- Job: the top of a welded pedestal that carries a welding robot. 300 a year.
- Datum: centre of the top face, x right, y forward.
- Below: a tube of 295 mm outside diameter, welded on centrally.
- Above: the robot's iron foot, 370 mm square and 20 mm thick, with 18 mm holes at (±160, ±160).
- A screw can be driven from above at three of these holes. At (−160, −160) a box covers the hole, and a captive M16 nut lies on the foot.
- The foot has 8 mm locating holes at (−132, 165) and (132, −165), true within 0.06 mm. One round and one relieved pin, 30 mm long, take up 0.2 mm of spacing.
- Loads: 2.6 kN m tilting and 1.2 kN m twisting at peak.
- Indoors, with spatter and splashes. Hands reach the edges.
- The plate may cover 450 x 450 mm.

The foot's bolts lie outside the tube, so the corners work as cantilevers. Tilted over a diagonal, one bolt pulls 2,600 / 0.453 = 5.7 kN, 79 mm outside the tube. Spread over a 157 mm strip of 25 mm plate, that gives about 28 MPa. The thickness is really there for the threads and for a flat seat.

S235 welds without preheating, and plasma cuts this simple outline cheaply: 400 mm square with 18 mm corner cuts. Both rims get a 1 mm chamfer, wide enough to clean up a plasma edge.

Three holes are tapped M16 right through, for 25 mm of thread. The fourth is a plain 18 mm hole, because its bolt has to come up from below into the captive nut.

Welding pulls the plate out of flat, so the top is ground afterwards, and only then are the holes made. The two pin holes are reamed 8 mm, 16 mm deep, and held within 0.12 mm. With the foot's 0.06 that makes 0.18, inside what the relieved pin takes up.

The model, in build123d:

```python
"""Top plate. The origin is the centre of the underside, so the datum, the centre of the top face, lies at z = 25."""

import math
from collections import namedtuple
from build123d import *

LEAD_IN, REAM_ROOM = 0.5, 0.5
X, Y, Z, O = Vector(1, 0, 0), Vector(0, 1, 0), Vector(0, 0, 1), Vector(0, 0, 0)
CUT = Mode.SUBTRACT
PITCH = {3: 0.5, 4: 0.7, 5: 0.8, 6: 1, 8: 1.25, 10: 1.5, 12: 1.75, 16: 2}
CLEAR = {3: 3.4, 4: 4.5, 5: 5.5, 6: 6.6, 8: 9, 10: 11, 12: 13.5, 16: 18}
Holes = namedtuple("Holes", "kind way at d depth pitch", defaults=[None])


def facing(at, way, across=None):
    """The plane through a point that looks along way."""
    way = Vector(way).normalized()
    across = Vector(across) if across is not None else Y if abs(way.X) > 0.9 else X
    return Plane(Vector(at), x_dir=across - way * across.dot(way), z_dir=way)


def on(at, way, across=None):
    return Location(facing(at, way, across))


def seated(frame, holes, lift=0, across=None):
    """A place over each of the holes, lift above its mouth."""
    return [frame * on(Vector(p) + holes.way * lift, holes.way, across) for p in holes.at]


def outline(corners):
    """A sketch through corners (u, v) or (u, v, radius)."""
    if sum(a[0] * b[1] - a[1] * b[0] for a, b in zip(corners, [*corners[1:], corners[0]])) < 0:
        corners = corners[::-1]
    with BuildSketch() as sketch:
        Polygon(*[c[:2] for c in corners], align=None)
        for u, v, radius in (c for c in corners if len(c) == 3):
            fillet(sketch.vertices().sort_by_distance((u, v, 0))[0], radius)
    return sketch.sketch


def prism(sketch, way, start, end, mode=Mode.ADD, edge=(0, 0), bevel=(0, 0), draft=0):
    """Extrudes a sketch along X (drawn in y, z), Y (x, z) or Z (x, y); edge rounds its first and its last rim, and bevel chamfers them."""
    plane = facing(way * start, -Y if way == Y else way)
    with BuildPart() as lump:
        extrude(plane * sketch, amount=abs(end - start), dir=way * math.copysign(1, end - start), taper=draft)
        for level, radius, width in zip((start, end), edge, bevel):
            rim = [e for e in lump.edges() if all(abs((e @ t).dot(way) - level) < 1e-4 for t in (0, 0.5))]
            if radius:
                fillet(rim, radius)
            elif width:
                chamfer(rim, width)
    add(lump.part, mode=mode)


def turned(profile, at=O, way=Z, mode=Mode.ADD):
    """Revolves a profile of (radius, height) about a line."""
    plane = facing(at, way)
    revolve(Plane(plane.origin, x_dir=plane.x_dir, z_dir=-plane.y_dir) * outline(profile), Axis(plane.origin, way), mode=mode)


def core_drill(holes):
    return round(holes.d - (holes.pitch or PITCH[holes.d]), 2)


def machined(*sets):
    """Cuts sets of holes into the part that is being built."""
    for h in sets:
        r, floor = h.d / 2, -h.depth
        wall = [(r, 0), (r, floor)]
        if h.kind == "tap":
            wall += [(core_drill(h) / 2, floor), (core_drill(h) / 2, floor - 2 * (h.d - core_drill(h)))]
        elif h.kind == "ream":
            wall += [(r - 0.1, floor), (r - 0.1, floor - REAM_ROOM)]
        elif h.kind == "seat":
            wall = [(r + LEAD_IN, 0), (r, -LEAD_IN), (r, floor)]
        elif h.kind == "countersink":
            wall = [(r, 0), (r + floor, floor)]
        with BuildPart() as tool:
            turned([(0, 0), *wall, (0, wall[-1][1])])
        with Locations(*seated(Location(), h)):
            add(tool.part, mode=CUT)


PLATE, PLATE_T, PLATE_CORNER = 400, 25, 18
PLATE_BREAK = 1  # wide enough to clean up on a plasma-cut edge
FOOT_BOLT_SQUARE, FOOT_DOWELS = 320, [(-132, 165), (132, -165)]
PLATE_OUTLINE = [(u * c - v * s, u * s + v * c) for c, s in ((1, 0), (0, 1), (-1, 0), (0, -1)) for u, v in ((PLATE / 2, PLATE / 2 - PLATE_CORNER), (PLATE / 2 - PLATE_CORNER, PLATE / 2))]
foot_square = lambda z: [(x * FOOT_BOLT_SQUARE / 2, y * FOOT_BOLT_SQUARE / 2, z) for x in (-1, 1) for y in (-1, 1)]
PEDESTAL_BOLT_HOLE = Holes("drill through", Z, foot_square(PLATE_T)[:1], CLEAR[16], PLATE_T)
PEDESTAL_THREADS = Holes("tap through", Z, foot_square(PLATE_T)[1:], 16, PLATE_T)
PEDESTAL_DOWELS = Holes("ream", Z, [(*p, PLATE_T) for p in FOOT_DOWELS], 8, 16)


def plate_blank(broken=0):
    with BuildPart() as blank:
        prism(outline(PLATE_OUTLINE), Z, 0, PLATE_T, bevel=(broken, broken))
    return blank.part


with BuildPart() as plate:
    add(plate_blank(PLATE_BREAK))
    machined(PEDESTAL_BOLT_HOLE, PEDESTAL_THREADS, PEDESTAL_DOWELS)

result = plate.part
```
